The upper arm of a posed figure needs a bone: a straight member between shoulder and elbow that also carries the arm's covers.

Distances from the shoulder axis; the elbow axis is at 335 mm. Angles are round the member, 0° toward the rear cover.
- Shoulder socket: bore 30.1 mm, from its floor at 46 + 3 = 49 mm to 78 mm. M4 screws at 56 and 69 mm, on one flank (90° or 270°, by arm).
- Elbow socket: bore 30.1 mm, from 255 mm to its floor at 297 mm. M4 screws at 271 mm, on all four diagonals.
- Two covers: M4 screws at 120 and 220 mm, at 0° and 180°.
- Load: a leaning visitor, 300 N square to the arm at the elbow axis.
- Left and right alike; 20 a year.

The sockets ask for a 30 mm round member, and all the screws come from outside. A drawn aluminium tube, sawn to 248 mm, needs hardly any machining but its threads. The sockets leave it only 0.1 mm in diameter and nothing in length, and drawn tube can be 0.1 mm or more over size. So the saw cut may be up to 0.4 mm short but never long, and an end that won't enter a 30.1 mm bore is skimmed to 30 mm.

The wall follows from those threads. At 5 mm an M4 gets seven turns, so no nuts or inserts are needed inside. Bending is checked at the outer shoulder screws, 266 mm from the load: 300 N × 266 mm = 80 N m. With two holes taken out, the section has about 1,700 mm³, so 47 MPa. The alloy yields at about 276 MPa, which covers the holes' notch effect too.

The shoulder's screws use only one flank, but I tap both. The pattern then repeats every half turn, so one part serves either arm and cannot be put in the wrong way round its axis. That makes twelve M4 holes, tapped in a jig.

CAD program (OpenSCAD, mm):

```openscad
// Upper arm rod.

$fn = 96;

UPPER_ARM = 335;
ARM_ROD = 30;
ROD_WALL = 5;
SOCKET_FLOOR = 3;
LARGE_ROOT = 46;  // shoulders and knees
SMALL_ROOT = 35;  // elbows
DIAGONALS = [45, 135, 225, 315];
FLANKS = [90, 270];
SHOULDER_COLLAR_ROWS = [56, 69];
ELBOW_FORK_ROWS = [64];
ARM_COVER_SCREWS = [120, 220];
eps = 0.01;

function far(rows, length) = [for (z = rows) length - z];

// Holes toward the z axis from the radius r.
module radial(r, angles, heights, d, depth) {
    for (angle = angles, z = heights)
        rotate([0, 0, angle])
            translate([r + eps, 0, z])
                rotate([0, -90, 0])
                    cylinder(d = d, h = depth + eps);
}

module tube(d, wall, z0, z1) {
    difference() {
        translate([0, 0, z0])
            cylinder(d = d, h = z1 - z0);
        translate([0, 0, z0 - eps])
            cylinder(d = d - 2 * wall, h = z1 - z0 + 2 * eps);
    }
}

// Each pattern is a pair of angles and heights.
module rod(d, z0, z1, patterns) {
    difference() {
        tube(d, ROD_WALL, z0, z1);
        for (pattern = patterns)
            radial(d / 2, pattern[0], pattern[1], 4, ROD_WALL + 1);
    }
}

rod(ARM_ROD, LARGE_ROOT + SOCKET_FLOOR, UPPER_ARM - SMALL_ROOT - SOCKET_FLOOR, [
    [FLANKS, SHOULDER_COLLAR_ROWS],
    [[0, 180], ARM_COVER_SCREWS],
    [DIAGONALS, far(ELBOW_FORK_ROWS, UPPER_ARM)]
]);
```
